A gear motor of 15 N m at 20 rpm charges a breaker's spring through an 06B-1 chain (pitch 9.525 mm, rollers 6.35, plates 8.2 high), and this sprocket sits on its shaft. The 30-tooth wheel at the other end must turn at 7 to 8 rpm with at least 35 N m, at a chain efficiency of 0.93. Measured from the chain's middle plane, the 12 mm shaft ends 15 mm beyond, away from the motor, and has a 4 mm cross hole at 10 mm for a pin. It runs for some seconds per charge, 10,000 times, in dry gas; 3,000 a year.

The speeds settle the number of teeth. Eleven give 20 x 11/30 = 7.3 rpm and 15 x 30/11 x 0.93 = 38 N m; ten are too slow, and twelve fall just short of the torque.

The pitch circle is 33.8 in diameter, so the chain pulls with 15 / 0.0169 = 890 N. C45 carries that on 5.2 mm wide teeth. The blank is turned on the bar and the gaps are milled, with a seat radius of 3.25 for the rollers. The teeth thin toward their tips so that the chain finds its way on. They are also kept short, 36 across the tips. If they rose 3 above the pitch circle, to 39.8 across, the corner of each straight flank would reach 0.47 into the path of the incoming roller, which swings in about the one already seated. At 36 the corners clear the rollers by 0.09.

The hub is 22 in diameter, just small enough to pass inside the chain's plates, and ends flush with the shaft. The pin goes through it at 10 and sees 15,000 / 12 = 1,250 N on each side.

The model, in build123d:

```python
"""Small sprocket."""

import math
from build123d import *

ON_BASE = (Align.CENTER, Align.CENTER, Align.MIN)
CUT = Mode.SUBTRACT


def polar(radius, angle, at=(0, 0)):
    return at[0] + radius * math.cos(math.radians(angle)), at[1] + radius * math.sin(math.radians(angle))


def heading(a, b):
    return math.degrees(math.atan2(b[1] - a[1], b[0] - a[0]))


CHAIN_PITCH = 9.525
SPROCKET_TEETH = (11, 30)
TOOTH_W, TOOTH_SEAT = 5.2, 3.25  # teeth ISO 606 06B
SMALL_HUB = (22, 15)
SMALL_TIP = 18  # radius; the corners of taller teeth would strike the incoming roller
MOTOR_SHAFT = 12
MOTOR_PIN = 10
POST_D = 4


def web(a, ra, b, rb):
    """Two round ends and the tangent web between them."""
    way, flare = heading(a, b), math.degrees(math.acos((ra - rb) / math.dist(a, b)))
    for at, radius in ((a, ra), (b, rb)):
        with Locations(at):
            Circle(radius)
    outline(polar(ra, way - flare, a), polar(rb, way - flare, b), polar(rb, way + flare, b), polar(ra, way + flare, a))


def outline(*points, radius=0, mode=Mode.ADD):
    area = sum(a[0] * b[1] - a[1] * b[0] for a, b in zip(points, points[1:] + points[:1]))
    with BuildSketch(mode=Mode.PRIVATE) as shape:
        Polygon(*(points if area > 0 else points[::-1]), align=None)
        if radius:
            fillet(shape.vertices(), radius)
    add(shape.sketch, mode=mode)


def cross_hole(across, z, angle=90):
    drill(POST_D, across, (*polar(1, angle), 0), (*polar(-across / 2, angle), z))


def drill(d, depth, way, *mouths):
    for mouth in mouths:
        with Locations(Plane(mouth, z_dir=way)):
            Cylinder(d / 2, depth, align=ON_BASE, mode=CUT)


def half_section(*points, radii=None, chamfers=None):
    """The (r, z) section of a round piece; radii and chamfers break the corners that they name."""
    with BuildSketch(Plane.XZ, mode=Mode.PRIVATE) as section:
        outline(*points)
        for feature, sizes in ((fillet, radii), (chamfer, chamfers)):
            for corner, size in (sizes or {}).items():
                feature(section.vertices().sort_by_distance((*corner, 0))[0], size)
    return section.sketch


def pitch_radius(teeth):
    return CHAIN_PITCH / 2 / math.sin(math.pi / teeth)


def tooth_gap():
    """About the middle of a roller, open toward +x."""
    with BuildSketch(mode=Mode.PRIVATE) as gap:
        web((0, 0), TOOTH_SEAT, (8, 0), 2 * TOOTH_SEAT)
    return gap.sketch


def sprocket_blank(teeth, *hub, tip=None):
    """Its rim thins toward the tips of the teeth; hub: the section from the rim's front round to its back."""
    tip, half = tip or pitch_radius(teeth) + 3, TOOTH_W / 2
    with BuildPart() as blank:
        revolve(half_section((tip - 3, -half), (tip, 0.8 - half), (tip, half - 0.8), (tip - 3, half), *hub), Axis.Z)
    return blank.part


def small_blank():
    hub, length = SMALL_HUB
    return sprocket_blank(SPROCKET_TEETH[0], (hub / 2, TOOTH_W / 2), (hub / 2, length), (MOTOR_SHAFT / 2, length), (MOTOR_SHAFT / 2, -TOOTH_W / 2), tip=SMALL_TIP)


def cut_teeth(teeth):
    gap = tooth_gap()
    with BuildSketch(mode=Mode.PRIVATE) as gaps:
        with PolarLocations(pitch_radius(teeth), teeth):
            add(gap)
    extrude(gaps.sketch, TOOTH_W / 2, both=True, mode=CUT)


with BuildPart() as sprocket:
    add(small_blank())
    cut_teeth(SPROCKET_TEETH[0])
    cross_hole(SMALL_HUB[0], MOTOR_PIN)

result = sprocket.part
```
